- Closes a flat-sided motor can and holds the rotor's rear bearing. Datum: a 0.2 mm wide shoulder in the can's mouth, on which the cover lies.
- Mouth above the shoulder: 19.8 mm across, 14.8 mm over the flats, with 2.2 mm corners, 1.3 mm deep. Its rim gets staked inward at four places, 32° from the long axis.
- Bearing: sintered, 5.54 mm outside, 2 mm long, with 0.15 mm chamfers, pressed in from the inside, from 0.5 to 2.5 mm behind the datum.
- A thrust disc, 4.8 x 0.2 mm, lies behind the bearing and takes the shaft's end.
- Two plastic blocks carrying live terminals pass through the cover: 4.2 mm wide, from 7 mm off the axis outward, with 0.6 mm corners.
- Bearing load: the rotor only. Dry, dusty surroundings.
- 300,000 a year.

Everything here can be had from one piece of sheet, so I draw the bearing seat out of the cover itself. DC01 steel, 0.5 mm thick, draws well, and zinc plating protects it.

The boss is 5.5 mm inside, 0.04 mm tight on the bearing, and 2.7 mm deep from the datum; bearing and thrust disc fill the last 2.2 mm. Its closed end backs the disc and keeps dust out. The drawing radius at the boss's foot costs some grip: the bearing is held over 1.45 of its 2 mm, enough for a load that is only the rotor. A low step, 12 mm across, surrounds the boss.

The rim follows the can's mouth with 0.03 mm of play, which centres the bearing. At 0.5 mm thick, the cover leaves 0.8 mm of can wall above it to stake over.

Two notches, 4.5 mm wide, clear the terminal blocks by 0.15 mm, so steel stays away from live metal.

The model, in CadQuery:

```python
"""Rear cover."""

import math

import cadquery as cq

GAP = 0.15
CAN_D = 20.4
CAN_FLATS = 15.4
SHEET = 0.5
CAN_CORNER = 2.5
RIM_T = 0.3
BEARING_D = 5.5
DRAW_R = 0.2
BOSS_D = BEARING_D + 2 * SHEET
COVER_PLAY, COVER_STEP_D, COVER_STEP_H, REAR_BOSS_H = 0.03, 12, 0.2, 2.7
BLOCK_X = 7
BLOCK_W = 4.2
BLOCK_R = 0.6


def can_outline(height, inset=0):
    r, y = CAN_D / 2 - inset, CAN_FLATS / 2 - inset
    x = math.sqrt(r**2 - y**2)
    return (
        cq.Workplane("XY")
        .moveTo(-x, -y)
        .lineTo(x, -y)
        .threePointArc((r, 0), (x, y))
        .lineTo(-x, y)
        .threePointArc((-r, 0), (-x, -y))
        .close()
        .extrude(height)
        .edges("|Z")
        .fillet(CAN_CORNER - inset)
    )


def corner(x, y):
    return cq.selectors.NearestToPointSelector((x, y, 0))


def cover_form(depth):
    """All that lies under the cover's outer face (depth 0) or inner face (depth SHEET)."""
    face, boss = SHEET - depth, BOSS_D / 2 - depth
    step, top = face + COVER_STEP_H, face + REAR_BOSS_H
    rim = COVER_STEP_D / 2 - depth / 4
    section = (
        cq.Sketch()
        .polygon([(0, -CAN_D / 4), (CAN_D, -CAN_D / 4), (CAN_D, face), (rim + SHEET, face),
                  (rim, step), (boss, step), (boss, top), (0, top), (0, -CAN_D / 4)])
        .vertices(corner(rim + SHEET, face) + corner(boss, step))
        .fillet(DRAW_R + depth)
        .reset()
        .vertices(corner(rim, step) + corner(boss, top))
        .fillet(DRAW_R + SHEET - depth)
        .reset()
    )
    return cq.Workplane("XZ").placeSketch(section).revolve(360, (0, 0, 0), (0, 1, 0))


def cover_outline(height):
    x = BLOCK_X - GAP + CAN_D / 2
    notches = (
        cq.Workplane("XY")
        .pushPoints([(x, 0), (-x, 0)])
        .rect(CAN_D, BLOCK_W + 2 * GAP)
        .extrude(height)
        .edges("|Z")
        .fillet(BLOCK_R + GAP)
    )
    return can_outline(height, RIM_T + COVER_PLAY).cut(notches)


cover = (
    cover_outline(REAR_BOSS_H + SHEET)
    .intersect(cover_form(0))
    .cut(cover_form(SHEET))
)

result = cover
```
